This part closes the front of a stepper motor and carries it on the machine. Take z rearward from the mounting face.

- Machine: NEMA 23, pilot 38.1 × 1.6, four 5 mm holes on a 47.14 square, screw heads or washers up to 9 across behind them.
- Stator: starts at z = 11.5, 57 square, bore 38 H6. Its coil ends reach forward to z = 4.5, between a 39.8 circle and an octagon of 51.8.
- Bearing: 608, 22 across, at z = 2.5 to 9.5, with 1.4 ahead of it for washer and shim; its seat coaxial within 0.02 with the face that centres the stator bore, in which the rotor runs with a gap of 0.08.
- Shaft: 8 mm, passes through.
- Four M3 pan-head screws enter here at (25.3, −15.2) and its quarter turns; heads 5.6 × 2.4, below the mounting face.

The bearing brings 94 N, the motor 2.8 N m. Dusty air, case near 90 °C. 20,000 a year.

The hard demand is 0.02 mm between the bearing's seat and the ring that centres the stator. This turned ring, 37.99 across, enters the bore by 1.5 mm, and the lathe cuts it in the same chucking as the 22 mm seat. Held to js6, it has at most 0.034 of play in the bore, so seat and bore stand up to 0.01 + 0.017 = 0.027 off centre, out of the rotor's gap of 0.08.

The rest is a die casting in A380, which at 20,000 a year gives the octagonal coil pocket, the ears and the recesses without milling. The pocket is 7.7 deep and 52.5 across flats, so it clears the coil ends by 0.7 at the floor and leaves 0.8 of metal beside the screws.

The ears are 4 thick. Behind them the corners are fluted at R5 about the mounting holes, which lets in 9 mm washers. The screw recesses are 2.8 deep, so the heads stay 0.4 under the face, and they open to the side. The shaft hole starts at 10, which leaves 1 mm round the shaft. Outside draft is 1°, with 0.4 stock on the turned faces.

CAD program (CadQuery, mm):

```python
"""Front bell."""

from math import cos, radians, sin, tan
import cadquery as cq

FRAME = 57
MOUNT_PITCH, MOUNT_D = 47.14, 5  # NEMA 23
PILOT_D, PILOT_H = 38.1, 1.6  # NEMA 23 pilot
FLANGE_T, FLANGE_R = 4, 2.5
FLUTE_R = 5
EDGE_R = 1.2
STACK_Z = 11.5
LUG_X, LUG_Y = 25.3, 15.2
COVER_SCREWS = [(LUG_X, LUG_Y), (-LUG_Y, LUG_X), (-LUG_X, -LUG_Y), (LUG_Y, -LUG_X)]
TIE_SCREWS = [(x, -y) for x, y in COVER_SCREWS]
M3_CLOSE = 3.2
TIE_HEAD_DEPTH = 2.8
TIE_HEAD_R = 3.6
STOCK, ROUND_STOCK = 0.4, 0.25  # left on the faces and on the diameters that are turned
BELL_DRAFT = 1
CORE_DRAFT = 3
RING_DRAFT = 2
CAST_R = 0.8
LEAD_IN = 0.4  # chamfer on pilot, centring ring and bearing seat
POCKET_AF, POCKET_R = 52.5, 3  # octagonal room for the coil ends, which leaves 0.8 beside the screws
FRONT_POCKET = 7.7
CENTRING_H, CENTRING_PLAY, CENTRING_RELIEF = 1.5, 0.01, 0.25  # ring that enters the stator's honed bore
CENTRING_BORE, BEARING_BOSS_D, BEARING_BOSS_DROP = 33.4, 26.4, 1.5
FRONT_HOLE_D = 10
POLES = 8
POLE_PITCH = 360 / POLES
BORE_D = 38
BEARING_D = 22
BEARING_W = 7
BEARING_SETBACK = 2  # from the ends of the stack
WAVE_ROOM = 0.9
SHIM_T = 0.5
FRONT_SEAT = BEARING_SETBACK + BEARING_W + WAVE_ROOM + SHIM_T


def polar(r, angle):
    return r * cos(radians(angle)), r * sin(radians(angle))


def lean(height, angle):
    return height * tan(radians(angle))


def profile(corners):
    """A closed outline through corners (u, v) or (u, v, radius)."""
    points = [corner[:2] for corner in corners]
    outline = cq.Sketch().polygon(points + points[:1])
    for u, v, radius in (corner for corner in corners if len(corner) == 3):
        outline = outline.vertices(cq.selectors.NearestToPointSelector((u, v, 0))).fillet(radius).reset()
    return outline


def turned(corners):
    """A body of revolution about Z; u is the radius and v the height."""
    return cq.Workplane("XZ").placeSketch(profile(corners)).revolve(360, (0, 0), (0, 1))


def drafted(outline, start, end, angle, end_radius=0):
    """A prism that narrows from height start to height end."""
    prism = cq.Workplane("XY", origin=(0, 0, start)).placeSketch(outline).extrude(end - start, taper=angle)
    if end_radius:
        prism = prism.faces(">Z").edges().fillet(end_radius)
    return prism


def fluted_outline():
    f, w = FRAME / 2, MOUNT_PITCH / 2 - FLUTE_R
    return profile([(f, -w, EDGE_R), (f, w, EDGE_R), (w, w, FLUTE_R),
                    (w, f, EDGE_R), (-w, f, EDGE_R), (-w, w, FLUTE_R),
                    (-f, w, EDGE_R), (-f, -w, EDGE_R), (-w, -w, FLUTE_R),
                    (-w, -f, EDGE_R), (w, -f, EDGE_R), (w, -w, FLUTE_R)])


def octagon(across_flats, radius):
    return profile([(*polar(across_flats / 2 / cos(radians(POLE_PITCH / 2)), (k + 0.5) * POLE_PITCH), radius) for k in range(POLES)])


def slot_outline(centre, radius, way, length=20):
    """A round end about centre that opens toward the angle way."""
    dx, dy = polar(length / 2, way)
    return cq.Sketch().push([(centre[0] + dx, centre[1] + dy)]).slot(length, 2 * radius, way).reset()


def bell_core(depth, seat):
    """The room in an end bell as cast, from the stack's face (z = 0) outward: coil pocket, centring ring and bearing boss."""
    top, floor = -CENTRING_H - STOCK, seat - STOCK
    ring_r, ring_bore, boss_r, seat_r = BORE_D / 2 + ROUND_STOCK, CENTRING_BORE / 2, BEARING_BOSS_D / 2, BEARING_D / 2 - ROUND_STOCK
    ring_lean, boss_lean = lean(depth - top, CORE_DRAFT), lean(depth - BEARING_BOSS_DROP, CORE_DRAFT)
    metal = turned([(0, floor), (seat_r - lean(floor - BEARING_BOSS_DROP, CORE_DRAFT), floor, CAST_R), (seat_r, BEARING_BOSS_DROP),
                    (boss_r, BEARING_BOSS_DROP), (boss_r + boss_lean, depth, CAST_R), (ring_bore - ring_lean, depth, CAST_R),
                    (ring_bore, top), (ring_r, top), (ring_r + lean(depth - top, RING_DRAFT), depth, CAST_R), (ring_r + 2, depth),
                    (ring_r + 2, seat + 1), (0, seat + 1)])
    return (
        drafted(octagon(POCKET_AF, POCKET_R), -STOCK, depth, RING_DRAFT, CAST_R)
        .union(cq.Workplane("XY").circle(ring_r).extrude(seat))
        .cut(metal)
    )


def centring_ring():
    top, ring_r, bore = -CENTRING_H - STOCK, BORE_D / 2 + ROUND_STOCK, CENTRING_BORE / 2
    return turned([(bore, top), (ring_r, top), (ring_r + lean(3, RING_DRAFT), top + 3), (bore - lean(3, CORE_DRAFT), top + 3)])


def bell_turning(seat):
    """What the lathe takes off an end bell in one chucking: rim, centring ring and bearing seat."""
    r, seat_r = (BORE_D - CENTRING_PLAY) / 2, BEARING_D / 2
    return turned([(0, seat), (seat_r, seat), (seat_r, BEARING_BOSS_DROP + LEAD_IN), (seat_r + 2 * LEAD_IN, BEARING_BOSS_DROP - LEAD_IN),
                   (seat_r + 2 * LEAD_IN, -CENTRING_H), (r - LEAD_IN, -CENTRING_H), (r, LEAD_IN - CENTRING_H), (r, CENTRING_RELIEF),
                   (r + 1, CENTRING_RELIEF), (r + 1, 0), (FRAME, 0), (FRAME, -5), (0, -5)])


def cored_hole(narrow_d, start, end, angle=CORE_DRAFT + 1):
    """A cast hole that widens from height start to height end."""
    return turned([(0, start), (narrow_d / 2, start), (narrow_d / 2 + lean(abs(end - start), angle), end), (0, end)])


def tie_recesses():
    return [drafted(slot_outline(p, TIE_HEAD_R, -90 * k, 6), -STOCK, TIE_HEAD_DEPTH, CORE_DRAFT, 0.5) for k, p in enumerate(TIE_SCREWS)]


def flipped_at(z, body):
    return body.rotate((0, 0, 0), (0, 1, 0), 180).translate((0, 0, z))


def shaft_hole():
    return cored_hole(FRONT_HOLE_D, -PILOT_H - STOCK, FLANGE_T)


def front_bell_casting():
    flange = cq.Sketch().rect(FRAME, FRAME).vertices().fillet(FLANGE_R).reset()
    pilot = cq.Solid.makeCone(PILOT_D / 2 + 0.3, PILOT_D / 2 + 0.4, PILOT_H, cq.Vector(0, 0, -STOCK - PILOT_H))
    bell = (
        drafted(flange, -STOCK, FLANGE_T, BELL_DRAFT)
        .union(drafted(fluted_outline(), -STOCK, STACK_Z + STOCK, BELL_DRAFT))
        .union(cq.Workplane(obj=pilot))
        .cut(flipped_at(STACK_Z, bell_core(FRONT_POCKET, FRONT_SEAT)))
        .union(flipped_at(STACK_Z, centring_ring()))
        .cut(shaft_hole())
    )
    for recess in tie_recesses():
        bell = bell.cut(recess)
    return bell


r = PILOT_D / 2
result = (
    front_bell_casting()
    .cut(flipped_at(STACK_Z, bell_turning(FRONT_SEAT)))
    .cut(turned([(0, -PILOT_H), (r - LEAD_IN, -PILOT_H), (r, LEAD_IN - PILOT_H), (r, 0), (FRAME, 0), (FRAME, -5), (0, -5)]))
    .copyWorkplane(cq.Workplane("XY", origin=(0, 0, STACK_Z + CENTRING_H)))
    .rarray(MOUNT_PITCH, MOUNT_PITCH, 2, 2)
    .hole(MOUNT_D)
    .pushPoints(TIE_SCREWS)
    .hole(M3_CLOSE)
)
```
